Two steel levers of a hand tool are joined for life by this pivot. The front one must swing freely; the rear one stays fixed to the pivot. Datum: the pivot's bearing face on the front lever, measured along the axis.

- Front lever: 2.66 ± 0.05 mm thick, 7 mm hole.
- Rear lever: directly behind it, 2.66 mm thick, 5 mm hole, mild steel.
- Play of the front lever: about 0.15 mm on the diameter. Along the axis it must never be zero nor exceed 0.3 mm, whatever force is used in assembly.
- Load: 188 N across the axis, between the levers. The front lever must also be kept from rocking.
- Motion: 40° swing, 10,000 times, oiled.
- Hands pass over the front, so no sharp edges there.
- Workshop damp; 50,000 a year at low cost.

Fastening must grip one lever and leave the other free, so the pivot gets a shoulder. It is 6.85 mm in diameter and 2.81 mm long, 0.15 mm more than the front lever's thickness. With the strip and the shoulder each within 0.05 mm, the end play stays between 0.05 and 0.25 mm before plating.

The shoulder's 0.9 mm ledge rests on the rear lever. Behind it a 5 mm tail fills the hole, and its hollow end, bored 3.4 mm, is rolled out to 7.6 mm. Rolling should take about 5 kN, which puts 5000 / 36.9 = 136 MPa on the shoulder, but up to 5000 / 17.2 = 291 MPa on its ledge. That is above the 235 MPa or so at which the rear lever's mild steel yields, and any sinking comes off the end play; a setting test must confirm that the shoulder neither shortens nor sinks into the rear lever.

The tail is solid where the levers meet, and 188 N over its 19.6 mm² is only 10 MPa. The 10.5 mm head is a low dome with a rounded rim, and overlaps the front hole by 1.75 mm all round.

I cold-head it from C10C, soft enough to roll, and nickel plate it.

The model, in CadQuery:

```python
"""Pivot rivet. As set; the origin is under the head."""

import math
import cadquery as cq

ARM_T = 2.66  # 12 gauge strip, cold-rolled to +-0.05
FRONT_HOLE = 7
REAR_HOLE = 5
PIVOT_HEAD_D, PIVOT_HEAD_H, HEAD_RIM, HEAD_EDGE_R = 10.5, 2.5, 0.6, 0.25
RADIAL_PLAY, END_PLAY, NECK_R = 0.15, 0.15, 0.1
BORE_D, BORE_DEPTH, CLINCH_D, CLINCH_H = 3.4, 0.5, 7.6, 0.9
SHOULDER_D, SHOULDER_L = FRONT_HOLE - RADIAL_PLAY, ARM_T + END_PLAY
PIVOT_GRIP = SHOULDER_L + ARM_T

head, shoulder, tail, bore = PIVOT_HEAD_D / 2, SHOULDER_D / 2, REAR_HOLE / 2, BORE_D / 2
floor = BORE_DEPTH - PIVOT_GRIP
dome_h = PIVOT_HEAD_H - HEAD_RIM
dome_r = (head**2 + dome_h**2) / (2 * dome_h)
dome_mid = (head / 2, PIVOT_HEAD_H - dome_r + math.sqrt(dome_r**2 - (head / 2) ** 2))


def rims(body, radius):
    """The circular edges of the given radius."""
    return body.edges("%CIRCLE").filter(lambda e: abs(e.radius() - radius) < 1e-4)


rivet = (
    cq.Workplane("XZ")
    .moveTo(0, PIVOT_HEAD_H)
    .threePointArc(dome_mid, (head, HEAD_RIM))
    .lineTo(head, 0)
    .lineTo(shoulder, 0)
    .lineTo(shoulder, -SHOULDER_L)
    .lineTo(tail, -SHOULDER_L)
    .lineTo(tail, -PIVOT_GRIP)
    .lineTo(CLINCH_D / 2, -PIVOT_GRIP)
    .threePointArc(((CLINCH_D / 2 + bore) / 2, -PIVOT_GRIP - CLINCH_H), (bore, -PIVOT_GRIP))
    .lineTo(bore, floor)
    .lineTo(0, floor)
    .close()
    .revolve(360, (0, 0, 0), (0, 1, 0))
)
rivet = rims(rivet, head).fillet(HEAD_EDGE_R)
rivet = rims(rivet, shoulder).edges(">Z").fillet(NECK_R)

result = rivet
```
